Design the friction lining for a hoist's overload clutch. Each clutch has two, one on each side of a steel gear, so we need 24,000 a year.

One face bears on the gear, the other on a steel disc 110 mm across. Both are ground flat. From the common axis, a 29.97 mm journal passes through the middle, the gear's own face begins at radius 18, and a neighbouring shaft limits everything to radius 64.

A disc spring presses the stack together, normally with 8.7 kN and at most with 13.1 kN. A nut takes up whatever thickness you choose, within 2 to 3 mm.

The clutch must slip at 79 N m, shared equally by the two linings. It runs in semi-fluid grease, so count on a friction of 0.1. It slips only on overload, for moments at a time, but has to give the same torque after years of standing still under pressure.

With friction fixed at 0.1, torque depends on force and radius, so the lining should rub far out. It bears only on pads between about 35 and 54 mm radius, a mean of 45.4 mm: 2 x 8,700 x 0.1 x 0.0454 = 79 N m. If the whole face bore, the mean would fall to 39.6 mm and the spring would have to give 10.0 kN.

There are twelve pads on each face, 0.5 mm high, with radial grooves 2.5 mm wide at the bottom. The grooves drain the grease from under the pads. About 4,600 mm² remains in contact, so the pressure is 8,700 / 4,600 = 1.9 MPa.

Between the pads' feet runs a plain 1.5 mm disc, 110 mm across, which makes 2.5 mm in all. Its 30.5 mm bore centres it on the journal.

The material is a phenolic friction compound. Hot pressing forms pads and grooves in one stroke, and the pads' sides slope by 30 degrees to leave the mould.

The model, in FreeCAD:

```python
"""Clutch lining."""

import math

import FreeCAD as App
import Part
from FreeCAD import Vector

CLUTCH_HUB_D = 30
CLUTCH_D = 110
LINING_T = 2.5
PAD_BORE, PAD_H, PADS, PAD_GROOVE = 70, 0.5, 12, 2.5  # the linings bear on pads, between grooves that drain the grease
PAD_R = 1
PAD_DRAFT = 30


def polar(r, angle, about=(0, 0)):
    return about[0] + r * math.cos(math.radians(angle)), about[1] + r * math.sin(math.radians(angle))


def pad_outline(z, inset=0):
    """The outline of the first pad, with rounded corners, drawn in by inset."""
    step = 360 / PADS
    r_in, r_out = PAD_BORE / 2 + PAD_R, (CLUTCH_D - 1) / 2 - PAD_R
    a_in, a_out = [math.degrees(math.asin((PAD_GROOVE / 2 + PAD_R) / r)) for r in (r_in, r_out)]
    # centre of each corner, then the angles where its arc starts and ends
    corners = [
        (polar(r_in, a_in), 180 + a_in, 270),
        (polar(r_out, a_out), -90, a_out),
        (polar(r_out, step - a_out), step - a_out, step + 90),
        (polar(r_in, step - a_in), step + 90, step + 180 - a_in),
    ]
    arcs = [
        [Vector(*polar(PAD_R - inset, angle, centre), z) for angle in (start, (start + end) / 2, end)]
        for centre, start, end in corners
    ]
    outer_mid = Vector(*polar(r_out + PAD_R - inset, step / 2), z)
    inner_mid = Vector(*polar(r_in - PAD_R + inset, step / 2), z)
    curves = [
        Part.Arc(*arcs[0]),
        Part.LineSegment(arcs[0][2], arcs[1][0]),
        Part.Arc(*arcs[1]),
        Part.Arc(arcs[1][2], outer_mid, arcs[2][0]),
        Part.Arc(*arcs[2]),
        Part.LineSegment(arcs[2][2], arcs[3][0]),
        Part.Arc(*arcs[3]),
        Part.Arc(arcs[3][2], inner_mid, arcs[0][0]),
    ]
    return Part.Wire([curve.toShape() for curve in curves])


def pad(start, end):
    """A pad from start to end that narrows on the way."""
    inset = abs(end - start) * math.tan(math.radians(PAD_DRAFT))
    return Part.makeLoft([pad_outline(start), pad_outline(end, inset)], True, True)


ring_t = LINING_T - 2 * PAD_H
base = Vector(0, 0, PAD_H)
ring = Part.makeCylinder(CLUTCH_D / 2, ring_t, base).cut(Part.makeCylinder((CLUTCH_HUB_D + 0.5) / 2, ring_t, base))

pads = []
for body in (pad(PAD_H, 0), pad(LINING_T - PAD_H, LINING_T)):
    for k in range(PADS):
        pads.append(body.rotated(Vector(0, 0, 0), Vector(0, 0, 1), 360 * k / PADS))

result = ring.multiFuse(pads).removeSplitter()
Part.show(result)
```
